This part joins a release cylinder to a milling spindle's belt case. Datum: the case's rear face, on the spindle axis.

- Case: four M10 threads, 58 mm either side, 54 mm above and below.
- Cylinder barrel: bore 80, seated at 89 mm. Six M6 tie rods on a 114 circle, two of them level with the axis, pull it on; their nuts need access.
- Piston: its 30 mm rod reaches forward to 71 mm and needs an airtight guide. It advances 7 mm and must stop at 103 mm. An 8 mm pin in it, 27 mm below the axis, stops rotation.
- Return air, 6 bar: arrives by an 8 mm tube 58 mm above the axis, and must get ahead of the piston.
- A spinning 60 mm nut ends at 55.5 mm; your part slides over it. The push bolt behind it is set from the operator's side, and sensors watch both from the far side, on a plate held by two M5 screws at 80 mm, 30 mm above and below the axis.

Load: 12 kN, 500,000 times. Room: 69 mm above the axis, 80 below, 100 toward the operator. 300 yearly.

Grey iron, sand cast and then machined, suits a hollow block at 300 a year. The top, bottom and side windows have 1 degree of draft from the middle plane, so the pattern draws sideways.

The windows, 51 x 86 mm, open both sides from 20 to 71 mm: one for setting the push bolt, one for the sensors. The front wall's 66 mm hole passes the 60 mm nut with 3 mm all round.

Through an open window on the operator's side, a hand can reach the spinning nut and the 12 kN push bolt. So that side has two M5 threads, 10 mm deep, at 80 mm and 30 mm above and below the axis, for a 3 mm steel cover of 73 x 92 mm that comes off only to set the bolt, with drive and air shut off. The cover is a separate piece, asked of the unit's designer: it reaches from 16 to 89 mm, laps the window by at least 3 mm all round, and has two 5.5 mm holes 9 mm from its rear edge. The unit must not run without it.

Iron is weak in tension, so the M10 holes run the full 89 mm. The fasteners hold the rear wall directly and carry 12 / 4 = 3 kN each. The tie rods' nuts sit against 16 mm of that wall, reached through 17 mm bores from the front.

A 14 mm long spigot centres and seals the barrel. Its end is the piston's stop, and it lengthens the rod's guide to 30 mm. An 8.3 mm hole takes the pin. Return air crosses from tube to piston through 4 mm drillings, joined by one from the top that is plugged.

The model, in CadQuery:

```python
"""Bracket."""

from math import radians, tan
import cadquery as cq

PITCH = {5: 0.8}
DRAFT = 1  # degrees, on belt case and bracket
NUT_FLANGE_D = 60
CASE_W = 155
BRACKET_L, BRACKET_W, EAR_T, WINDOW_Z, WINDOW_L, WINDOW_H = 89, 140, 10, 45.5, 51, 86
SQUARE = 134
OIL_BORE = 80
ROD_D = 30
GLAND_L = 14
RECESS = 73
OIL_CIRCLE = 114
TUBE_Y = 58
SOCKET = 8
STATIC, MOVING = (2.5, 1.95, 3.3), (3.5, 2.95, 4.7)  # O-ring cord, gland depth and groove width

CASE_TAPER = tan(radians(DRAFT))
HALF, BRACKET_END, FEED_Y = SQUARE / 2, BRACKET_L + GLAND_L, 32
NUT_SEAT = WINDOW_Z + WINDOW_L / 2 + 2
BRACKET_BOLTS = [(-58, 54), (58, 54), (-58, -54), (58, -54)]
PIN_Y, PIN_D, PIN_L, PIN_IN = -27, 8, 28, 12  # a pin keeps the output piston from turning, so that the push bolt's nut can be jammed
SPIGOT_PLAY = 0.08


def outline(width, length):
    x, y = width / 2, HALF - width / 2 * CASE_TAPER
    points = [(x, -y), (x, y), (0, HALF), (-x, y), (-x, -y), (0, -HALF)]
    return cq.Workplane("XY").polyline(points).close().extrude(length)


def spigot():
    groove = (
        cq.Workplane("XY", origin=(0, 0, BRACKET_L + 5))
        .circle(OIL_BORE / 2 + 1)
        .circle(OIL_BORE / 2 - STATIC[1])
        .extrude(STATIC[2])
    )
    return (
        cq.Workplane("XY", origin=(0, 0, BRACKET_L))
        .circle((OIL_BORE - SPIGOT_PLAY) / 2)
        .extrude(GLAND_L)
        .cut(groove)
    )


def bracket_window():
    side = cq.Plane(origin=(BRACKET_W / 2, 0, WINDOW_Z), xDir=(0, 0, 1), normal=(-1, 0, 0))
    profile = cq.Sketch().rect(WINDOW_L, WINDOW_H).vertices().fillet(4)
    half_space = cq.Workplane("XY").box(BRACKET_W / 2, SQUARE, 2 * BRACKET_L, centered=(False, True, True))
    return (
        cq.Workplane(side)
        .placeSketch(profile)
        .extrude(BRACKET_W / 2 + 1, taper=DRAFT)
        .intersect(half_space)
        .mirror("YZ", union=True)
    )


def bores(places, d, z, depth):
    """Round tools with flat ends, from z towards the rear, or towards the front if depth is negative."""
    return cq.Workplane("XY", origin=(0, 0, z)).pushPoints(places).circle(d / 2).extrude(depth)


def rod_bores(d, z, depth):
    return cq.Workplane("XY", origin=(0, 0, z)).polarArray(OIL_CIRCLE / 2, 0, 360, 6).circle(d / 2).extrude(depth)


bracket = outline(BRACKET_W, BRACKET_L).union(outline(CASE_W, EAR_T))
bracket = (
    bracket.edges("|Y")
    .edges(cq.selectors.BoxSelector((-BRACKET_W / 2 - 1, -1, EAR_T - 1), (BRACKET_W / 2 + 1, 1, EAR_T + 1)))
    .fillet(3)
)
bracket = bracket.union(spigot()).cut(bracket_window())

# rod bore and its seal groove
bracket = (
    bracket.cut(bores([(0, 0)], ROD_D, BRACKET_END, -BRACKET_END))
    .cut(bores([(0, 0)], ROD_D + 2 * MOVING[1], BRACKET_L, MOVING[2]))
)

# bolts, rods, recess and mouth
bracket = (
    bracket.cut(bores(BRACKET_BOLTS, 11, BRACKET_L, -BRACKET_L))
    .cut(bores(BRACKET_BOLTS[:2], 17, BRACKET_L, -4))
    .cut(rod_bores(6.6, BRACKET_L, -(BRACKET_L - NUT_SEAT + 1)))
    .cut(rod_bores(17, 0, NUT_SEAT))
    .cut(bores([(0, 0)], 50, 0, RECESS))
    .cut(bores([(0, 0)], NUT_FLANGE_D + 6, 0, WINDOW_Z))
)

# tube socket, with a 60 degree lead-in for the tube's O-ring
lead_in = cq.Solid.makeCone(
    4.5, 0, 4.5 / tan(radians(30)), pnt=cq.Vector(0, TUBE_Y, BRACKET_L), dir=cq.Vector(0, 0, -1)
)
bracket = bracket.cut(bores([(0, TUBE_Y)], 8, BRACKET_L, -SOCKET)).cut(cq.Workplane(obj=lead_in))

# air ways and the tapped hole for their plug
plug = cq.Workplane("XZ", origin=(0, HALF, BRACKET_L - 12))
bracket = (
    bracket.cut(plug.circle(5 / 2).extrude(6.5))
    .cut(plug.circle((5 - PITCH[5]) / 2).extrude(HALF - FEED_Y + 2))
    .cut(bores([(0, TUBE_Y)], 4, BRACKET_L, -13))
    .cut(bores([(0, FEED_Y)], 4, BRACKET_END, -(GLAND_L + 13)))
)

# sensor taps and pin hole
sensors = cq.Workplane("YZ", origin=(BRACKET_W / 2, 0, BRACKET_L - 9)).pushPoints([(-30, 0), (30, 0)])
bracket = (
    bracket.cut(sensors.circle(5 / 2).extrude(-10))
    .cut(sensors.circle((5 - PITCH[5]) / 2).extrude(-(10 + 2.5 * PITCH[5])))
    .cut(bores([(0, PIN_Y)], PIN_D + 0.3, BRACKET_END, -(PIN_L - PIN_IN)))
)

# taps for the cover that keeps hands out of the operator's window
cover = cq.Workplane("YZ", origin=(-BRACKET_W / 2, 0, BRACKET_L - 9)).pushPoints([(-30, 0), (30, 0)])
bracket = (
    bracket.cut(cover.circle(5 / 2).extrude(10))
    .cut(cover.circle((5 - PITCH[5]) / 2).extrude(10 + 2.5 * PITCH[5]))
)

result = bracket
```
